Two of these brackets, one ahead of the motor and one behind it, carry a 393 kg grinding head on a gimbal so that it can roll with the floor. All sizes run from the roll axis. The head's flat steel top plate lies 95 mm below, and the motor's terminal box begins 38 mm above. A flanged bush with a 36.04 mm seat, 24.5 mm long, presses in on the axis. A fixed 16 mm dowel stands 75 mm to one side at the same height and must stop the roll at 3 degrees each way. When the head is raised by 45 degrees, one bracket may take the whole thrust along the axis, 2.7 kN. The maker needs 200 a year.

The bush decides the thickness: 25 mm of S355 gives it its full seat. The thrust along the axis is the load to check, since it bends the plate about its foot. With a foot 172 mm wide, the stress is 2,700 × 95 × 6 / (172 × 25²) = 14 MPa, so no rib is needed.

The outline is laser cut and the bracket is welded to the top plate. The bush seats of both brackets are then bored in line, so that the pins do not bind.

A 24 mm hole round the 16 mm dowel leaves 4 mm all round; at 75 mm that is 3 degrees. The plate therefore reaches 112 mm on the dowel's side and only 60 mm at the foot on the other. Its top is 36 mm above the axis, which clears the terminal box by 2 mm and leaves 18 mm of steel over the bush.

The model, in build123d:

```python
"""Roll bracket."""

from build123d import *

PIVOT = (20, 410)
ARM_T = 25
BUSH_D = 36
STOP_AT = 75
STOP_HOLE = 24
SHROUD_TOP = 315
CUT = Mode.SUBTRACT
ON_TOP = (Align.CENTER, Align.CENTER, Align.MIN)


def outline(points, plane=Plane.XY):
    """A sketch through (x, y) or (x, y, corner radius)."""
    with BuildSketch(plane) as sketch:
        Polygon(*[p[:2] for p in points], align=None)
        for x, y, *radius in points:
            if radius and radius[0]:
                fillet(sketch.vertices().sort_by_distance((x, y, 0))[0], radius[0])
    return sketch.sketch


def plate(points, thickness, plane=Plane.XY, mode=Mode.ADD):
    extrude(outline(points, plane), thickness, plane.z_dir, mode=mode)


def disc(d, z0, z1, at=((0, 0),), mode=Mode.ADD):
    with Locations(*at), Locations((0, 0, z0)):
        Cylinder(d / 2, z1 - z0, align=ON_TOP, mode=mode)


foot = SHROUD_TOP - PIVOT[1]
with BuildPart() as bracket:
    plate([(-60, foot), (112, foot), (112, 36, 20), (-38, 36, 25)], ARM_T)
    disc(BUSH_D, 0, ARM_T, mode=CUT)
    disc(STOP_HOLE, 0, ARM_T, [(STOP_AT, 0)], CUT)

result = bracket.part
```
